This rotor carries the three sliding vanes of a small oil-sealed vacuum pump, at 2,880 rpm. Datum is its own axis, with x = 0 at mid-chamber and the coupling at negative x.

- Chamber: grey iron, 70 mm bore, 70 mm long, its axis 4.46 mm from yours. Run 0.04 mm clear at the closest line and 0.06 mm in total at the ends, also when 60 K warmer.
- Vanes: 69.9 × 24 × 3.9 mm, both tip edges rounded to 1.5 mm radius, pushed fully home at the closest line.
- Needle bearings: x = 36 to 48 on both sides, needles running directly on a 20 mm shaft. The rear pocket ends at x = 57.
- Lip seal: 20 mm, x = −56 to −49.
- Coupling hub: 19 mm bore, x = −75 to −57, key 6 × 6 × 14.
- Oil: fed to the vane roots from a 36 mm recess in each end plate.

Gas pushes sideways with up to 680 N; torque is 2.5 N·m. We build 3,000 a year.

The closest line sets the body: 35 − 4.46 − 0.04 = 30.5 mm radius, so 61 mm diameter. Its length is 69.94 mm.

A radial slot could be only 30.5 − 10 = 20.5 mm deep before it cut into the 20 mm journal, too shallow for a 24 mm vane. I set the three slots 13 mm beside the axis. They are 4 mm wide, pass the journal with 1 mm to spare, and leave about 0.7 mm under a vane pushed home. They run out at both ends, so oil from the recesses reaches the roots.

Strength decides little. Each bearing takes 340 N, 7 mm from the body's face: 340 × 7 / 785 mm³ = 3 MPa. The needles need a hard track, though, so I use C45, turned, slotted, induction hardened and ground. It also grows with the iron chamber to within 0.01 mm.

The keyway is 3.5 mm deep and closed at both ends, which traps the key lengthwise. A short cone from 19 to 20 mm leads the shaft into the needles.

The part in build123d (millimetres):

```python
"""Rotor."""

from build123d import *

LENGTH = 70
ROTOR_D = 61
END_PLAY = 0.06
HALF = LENGTH / 2
VANES, SLOT_W, SLOT_OFFSET, SLOT_ROOT = 3, 4, 13, 2.5
JOURNAL_D = 20
SHAFT_D, SHAFT_END, SHOULDER, TAIL = 19, -75, -57, 50
KEY_W, KEY_L, KEY_DEPTH, KEY_X = 6, 14, 3.5, -66
CUT = Mode.SUBTRACT


def rotor_profile():
    """(radius, x) from the coupling end to the tail."""
    shaft, journal, body, end = SHAFT_D / 2, JOURNAL_D / 2, ROTOR_D / 2, HALF - END_PLAY / 2
    return [(shaft - 1, SHAFT_END), (shaft, SHAFT_END + 1), (shaft, SHOULDER), (journal, SHOULDER + 1.5), (journal, -end), (body, -end),
            (body, end), (journal, end), (journal, TAIL - 2), (journal - 0.7, TAIL)]


with BuildPart() as rotor:
    with BuildSketch():
        Polygon((SHAFT_END, 0), (TAIL, 0), *[(x, r) for r, x in reversed(rotor_profile())], align=None)
    revolve(axis=Axis.X)
    with BuildSketch(Plane.YZ):
        with PolarLocations(0, VANES):
            with Locations((SLOT_ROOT, SLOT_OFFSET)):
                Rectangle(ROTOR_D / 2, SLOT_W, align=(Align.MIN, Align.CENTER))
    extrude(amount=HALF, both=True, mode=CUT)
    with BuildSketch(Plane.XZ.offset(SHAFT_D / 2)):
        with Locations((KEY_X, 0)):
            SlotOverall(KEY_L, KEY_W)
    extrude(amount=-KEY_DEPTH, mode=CUT)

result = rotor.part
```
